This flap closes the service opening low in the front of a machine cabinet and folds down 90 degrees. Datum: middle of the opening's lower edge, on the cabinet's front face.

- Opening 662 wide, 385 high; the closed flap lies flush in it.
- The catch's plate, 48 wide and 1.5 thick, lies against the middle of the opening's upper edge and runs out to the front face.
- Hinge axis 18 up and 10 behind the face. Plastic bushes with 8 mm shanks enter from both sides, in sleeves of 14 outside diameter that are welded to the flap.
- A catch strike, 90 x 24, is welded on behind, centred 365 up. A cross tube 40 high is welded on behind, centred 286 up; with two stays it carries an 800 N knee on the open flap.
- A bought flush pull goes between strike and tube: plate 145 x 44, body 110 x 28, two M4 studs 128 apart.
- Indoor use, wiped down often.
- 40 a year.

The flap must look flat, turn inside a narrow gap and give its welded fittings a firm back. A pan of 2 mm DC01 does this: laser-cut, with four 20 mm flanges folded back and the corners closed by welding. Forty a year pay for no press tool.

It measures 658 x 381, which leaves 2 mm all round, but 0.5 under the catch's plate. The lower front edge is one tight spot when the flap turns. Its bend has an outer radius of 4, so it reaches 13.4 + 4 = 17.4 mm from the hinge axis, against 18 mm to the opening's edge. A sharp corner would reach 18.9 and jam. The upper rear edge is the other tight spot: 365 above the axis and 10 behind it, it reaches 365.1 mm, against 365.5 to the catch's plate. The bush holes are therefore set out from the upper edge.

Holes of 8.2 for the bushes pass through both side flanges. They are drilled after folding, so that they line up. The pull's slot, 111 x 29, is centred 324.5 above the opening's edge, which puts it clear of both tube and strike. The studs have 4.5 holes.

The model, in build123d:

```python
"""Service flap. The origin is the middle of its front face, 192.5 above the opening's lower edge; x runs to the right, y up and z out of the cabinet."""

from build123d import *

UP = (0, 0, 1)
DOWN = (0, 0, -1)
RIGHT = (1, 0, 0)
BACK = (0, 1, 0)
SIDES = (-1, 1)
CUT = Mode.SUBTRACT
CLEAR = {3: 3.4, 4: 4.5, 5: 5.5, 6: 6.6, 8: 9, 12: 13.5}  # clearance holes
SKIN = 2
OPENING_W = 662
FLAPWAY_Z = (180, 565)
GAP = 2
DOOR_T = 20
FLAP_W = OPENING_W - 2 * GAP
FLAP_H = FLAPWAY_Z[1] - FLAPWAY_Z[0] - 2 * GAP
GRIP_L = 106
GRIP_W = 24
HANDLE_STUDS = 128
FLAP_HANDLE = 132
PIVOT_IN = 16
PIVOT_D = 10
SLEEVE_BORE = 8


def span(size, middle=0):
    return middle - size / 2, middle + size / 2


def at(point, way=UP):
    """A place whose z axis points along way."""
    return Plane(point, x_dir=UP if way[0] and way[1] else BACK if way[0] else RIGHT, z_dir=way).location


def block(x, y, z, mode=Mode.ADD, r=0, along=Axis.Z):
    """A box between three spans, with the edges along one axis rounded."""
    box = Solid.make_box(*(abs(b - a) for a, b in (x, y, z)), Plane((min(x), min(y), min(z))))
    add(box.fillet(r, box.edges().filter_by(along)) if r else box, mode=mode)


def rods(d, length, points, way=UP, mode=Mode.ADD):
    with Locations(*[at(p, way) for p in points]):
        Cylinder(d / 2, length, align=(Align.CENTER, Align.CENTER, Align.MIN), mode=mode)


def drill(d, depth, points, way=DOWN):
    rods(d, depth, points, way, CUT)


def prism(sketch, z, mode=Mode.ADD, plane=Plane.XY):
    """A sketch drawn out between two heights over a plane."""
    add([Solid.extrude(plane.offset(z[0]) * face, plane.z_dir * (z[1] - z[0])) for face in sketch.faces()], mode=mode)


def outline(*points):
    return Face(Wire.make_polygon(points))


def slot(length, width, turn=0, x=0, y=0):
    with BuildSketch(mode=Mode.PRIVATE) as shape:
        with Locations((x, y)):
            SlotOverall(length, width, rotation=turn)
    return shape.sketch


def folded(t, *path):
    """Section of a sheet with square bends of inside radius t; the metal lies left of the path."""
    points = [Vector(*p) for p in path]
    ways = [(b - a).normalized() for a, b in zip(points, points[1:])]
    lefts = [Vector(), *(Vector(-w.Y, w.X) * t for w in ways), Vector()]
    others = [p + a + b for p, a, b in zip(points, lefts, lefts[1:])]
    face = outline(*points, *others[::-1])
    for k in range(1, len(points) - 1):
        outer, inner = (points[k], others[k]) if ways[k - 1].cross(ways[k]).Z > 0 else (others[k], points[k])
        for corner, r in ((inner, t), (outer, 2 * t)):
            face = face.fillet_2d(r, [face.vertices().sort_by_distance(corner)[0]])
    return face


def pan(w, d, h, t):
    """A sheet on z = 0 with four flanges up to h (down, if negative), relieved and closed for welding at the corners."""
    way = 1 if h > 0 else -1
    for plane, size, other in ((Plane.XZ, w, d), (Plane.YZ, d, w)):
        prism(folded(t, *[(-size / 2, h), (-size / 2, 0), (size / 2, 0), (size / 2, h)][::way]), span(other - 4 * t), plane=plane)
    for s in SIDES:
        block((s * w / 2, s * (w / 2 - t)), span(d - 2 * t - 0.4), (way * 2.5 * t, h))
        block(span(w - 2 * t - 0.4), (s * d / 2, s * (d / 2 - t)), (way * 2.5 * t, h))


def handle_cutout():
    prism(slot(GRIP_L + 5, GRIP_W + 5), (-SKIN, 0), CUT)
    drill(CLEAR[4], SKIN, [(x, 0, 0) for x in span(HANDLE_STUDS)])


with BuildPart() as flap:
    pan(FLAP_W, FLAP_H, -DOOR_T, SKIN)
    with Locations((0, FLAP_HANDLE)):
        handle_cutout()
    drill(SLEEVE_BORE + 0.2, FLAP_W, [(-FLAP_W / 2, PIVOT_IN - FLAP_H / 2, -PIVOT_D)], RIGHT)

result = flap.part
```
